This part carries the tail wheel of a garden robot in its fork.

- Fork: two plastic legs with 8.1 mm holes, 51.2 mm over their outer faces and 43.8 mm between the inner ones.
- Wheel: a nylon barrel that turns on this part, with a bore of 8.2 mm at its middle.
- Load: 65 N at mid-span when the tail drops off an edge.
- It must stay in place for the mower's life, yet a repair shop must be able to take it out with a screwdriver.
- Beyond each leg there is 5 mm of room.
- Soil, water and fertiliser; rust would wear the nylon.
- Yearly need: 40,000.

The holes ask for an 8 mm pin. Strength is no issue: 65 N in the middle of a 47.5 mm span gives 770 N mm, or 15 MPa. What counts is a smooth, rust-free surface for the nylon, hence stainless 304.

One end has a head, 12 mm across and 2.5 mm thick, upset in one blow from wire. The other has a groove, 7 mm in diameter and 0.95 mm wide, for a standard clip that a screwdriver pushes off. Heading and rolling leave the drawn surface as it is and waste no metal, which pays at 40,000 a year.

The groove starts 51.4 mm from the head. That leaves 0.2 mm over the fork's width, so the clip goes on without squeezing the legs. The pin ends 3.5 mm beyond the start of the groove, with a 0.5 mm chamfer to find the holes.

The model, in FreeCAD:

```python
"""Caster axle."""

import FreeCAD as App
import Part
from FreeCAD import Vector

AXLE_D = 8
FORK_GAP = 22
FORK_LEG = 3.5
CLIP_D, CLIP_T = 7, 0.9  # DIN 6799 7

AXLE_HALF = FORK_GAP + FORK_LEG + 0.2
AXLE_END = 2 * AXLE_HALF + 3.5
AXLE_BLANK = [(0, -2.5), (5.4, -2.5), (6, -1.9), (6, -0.2), (5.8, 0), (AXLE_D / 2, 0), (AXLE_D / 2, AXLE_END - 0.5), (AXLE_D / 2 - 0.5, AXLE_END), (0, AXLE_END)]
groove_z = 2 * AXLE_HALF

profile = Part.makePolygon([Vector(x, 0, z) for x, z in AXLE_BLANK + AXLE_BLANK[:1]])
blank = Part.Face(profile).revolve(Vector(0, 0, 0), Vector(0, 0, 1), 360)

groove_base = Vector(0, 0, groove_z)
groove = Part.makeCylinder(CLIP_D / 2 + 2, CLIP_T + 0.05, groove_base).cut(
    Part.makeCylinder(CLIP_D / 2, CLIP_T + 0.05, groove_base)
)

result = blank.cut(groove)
Part.show(result)
```
